In a robot's wrist, a cross shaft takes motion from an input shaft at right angles. The cartridge holds the cross shaft's bearings and lets the fitter set the play of the spur pair that follows.

Datum: the point where the two shaft lines cross. Levels run along the cross shaft, positive toward its spur pinion.
- Housing: 70 mm bore from −53 to 70, 76 mm bore from −69 to −53, then an end face with four M6 threads on an 88 mm circle and room 102 mm across. The bores' axis lies 0.75 mm to one side of the cross shaft's line, square to the line between the spur gears' centres.
- A shim of about 0.5 mm lies on the end face.
- Bearings: two tapered rollers 40 × 62 × 15, at 35 to 50 and 52 to 67.
- Mitre gears reach in from the input side, between −32 and 32.
- Adjustment: at least 0.15 mm either way.
- A 65 mm cap closes the end, and oil stays in.
- 1,200 a year.

The offset housing bore suggests the adjustment: bore the cartridge 0.75 mm off its outside, and turning it moves the shaft. 15° either way gives 0.75 × sin 15° = 0.19 mm along the line between the gears.

The flange therefore has four arc slots, 7 mm wide, in place of round holes. It is 100 mm across and 7.5 mm thick.

I turn it from hollow C45 bar, which takes ground bearing seats in a thin wall: 3.2 to 4.8 mm round the 61.98 mm seats. A 2 mm rib between them, bored 57 mm, takes both outer rings. The outside steps from 69.98 to 75.96 mm, and the larger step carries an O-ring.

One side is milled open over 68 mm of length, so the input gears reach in at any setting. The open end is bored 65 mm for the cap.

The model, in FreeCAD:

```python
"""Cross cartridge. The origin is on the axis of its outside; the datum, on the cross shaft's line, is at y = 0.75. The input gears come from -x."""

import FreeCAD as App
import Part
from FreeCAD import Vector
from math import cos, radians, sin

SLIP = 0.04
N6 = 0.02  # a bearing's housing is so much under its outer ring
LEAD_IN = 0.5
SHIM = 0.5  # picked at assembly, to set a bearing pair's preload or a mitre pair's play
CORD_GROOVE = 2.7
CORD_DEPTH = 1.5
X = Vector(1, 0, 0)
Y = Vector(0, 1, 0)
Z = Vector(0, 0, 1)


def polar(radius, angle, level=0):
    return Vector(radius * cos(radians(angle)), radius * sin(radians(angle)), level)


def revolved(profile, y=0):
    """A profile of (radius, level) turned about an upright axis."""
    points = [Vector(-r, y, level) for r, level in profile]
    return Part.Face(Part.makePolygon(points + points[:1])).revolve(Y * y, Z, 360)


BEARING_OUTSIDE, BEARING_WIDTH = 62, 15
PAIR_SEATS = (35, 52)
PAIR_END = PAIR_SEATS[1] + BEARING_WIDTH

CARTRIDGE_Y, CARTRIDGE_STEP, CARTRIDGE_D, CARTRIDGE_BORE, CARTRIDGE_COLLAR, CARTRIDGE_FLANGE = 69, 54, 70, 65, 76, 100
SLOT_R, SLOT_ANGLES, SLOT_SWING, ECCENTRIC = 44, range(45, 360, 90), 15, 0.75  # turning the cartridge moves the spur pairs' centres 0.19 each way
SLOT_WIDTH = 7
CARTRIDGE_BACK = CARTRIDGE_Y + 8
CARTRIDGE_RING = 62


def arc_slot(level, height):
    """An arc slot across +x, cut downward from a level."""
    inner, outer = SLOT_R - SLOT_WIDTH / 2, SLOT_R + SLOT_WIDTH / 2
    a = SLOT_SWING
    end = polar(SLOT_R, a, level) + polar(SLOT_WIDTH / 2, a + 90)
    start = polar(SLOT_R, -a, level) + polar(SLOT_WIDTH / 2, -a - 90)
    edges = [
        Part.Arc(polar(outer, -a, level), polar(outer, 0, level), polar(outer, a, level)).toShape(),
        Part.Arc(polar(outer, a, level), end, polar(inner, a, level)).toShape(),
        Part.Arc(polar(inner, a, level), polar(inner, 0, level), polar(inner, -a, level)).toShape(),
        Part.Arc(polar(inner, -a, level), start, polar(outer, -a, level)).toShape(),
    ]
    return Part.Face(Part.Wire(edges)).extrude(Z * -height)


# the outside, with its square outer edges chamfered
flange = CARTRIDGE_FLANGE / 2
collar = (CARTRIDGE_COLLAR - SLIP) / 2
body = (CARTRIDGE_D - SLIP / 2) / 2
ring = CARTRIDGE_COLLAR / 2 - CORD_DEPTH
shoulder = -CARTRIDGE_Y - SHIM
blank = revolved([
    (0, -CARTRIDGE_BACK),
    (flange - LEAD_IN, -CARTRIDGE_BACK),
    (flange, -CARTRIDGE_BACK + LEAD_IN),
    (flange, shoulder - LEAD_IN),
    (flange - LEAD_IN, shoulder),
    (collar, shoulder),
    (collar, -CARTRIDGE_RING - CORD_GROOVE / 2),
    (ring, -CARTRIDGE_RING - CORD_GROOVE / 2),
    (ring, -CARTRIDGE_RING + CORD_GROOVE / 2),
    (collar, -CARTRIDGE_RING + CORD_GROOVE / 2),
    (collar, -CARTRIDGE_STEP - LEAD_IN),
    (collar - LEAD_IN, -CARTRIDGE_STEP),
    (body, -CARTRIDGE_STEP),
    (body, PAIR_END - LEAD_IN),
    (body - LEAD_IN, PAIR_END),
    (0, PAIR_END),
])

# the input mitres reach through this window at any setting
depth, width, height = CARTRIDGE_D / 2 - 9, CARTRIDGE_D + 2, 68
window = Part.makeBox(depth, width, height, Vector(-10 - depth, -width / 2, -height / 2))
window = window.makeFillet(10, [e for e in window.Edges if e.BoundBox.XLength > 1])

slot = arc_slot(0.5 - CARTRIDGE_Y, 9)
slots = [slot.rotated(Vector(0, 0, 0), Z, a) for a in SLOT_ANGLES]

# the eccentric bore, with a rib between the bearing seats
bore = CARTRIDGE_BORE / 2
seat = (BEARING_OUTSIDE - N6) / 2
rib = 57 / 2
rib_start = PAIR_SEATS[0] + BEARING_WIDTH
inside = revolved([
    (0, -CARTRIDGE_BACK - 1),
    (bore + LEAD_IN + 1, -CARTRIDGE_BACK - 1),
    (bore, -CARTRIDGE_BACK + LEAD_IN),
    (bore, PAIR_SEATS[0]),
    (seat + LEAD_IN, PAIR_SEATS[0]),
    (seat, PAIR_SEATS[0] + LEAD_IN),
    (seat, rib_start),
    (rib + LEAD_IN, rib_start),
    (rib, rib_start + LEAD_IN),
    (rib, PAIR_SEATS[1] - LEAD_IN),
    (rib + LEAD_IN, PAIR_SEATS[1]),
    (seat, PAIR_SEATS[1]),
    (seat, PAIR_END - LEAD_IN),
    (seat + LEAD_IN + 1, PAIR_END + 1),
    (0, PAIR_END + 1),
], ECCENTRIC)

result = blank.cut(inside).cut(window)
for slot in slots:
    result = result.cut(slot)

Part.show(result)
```
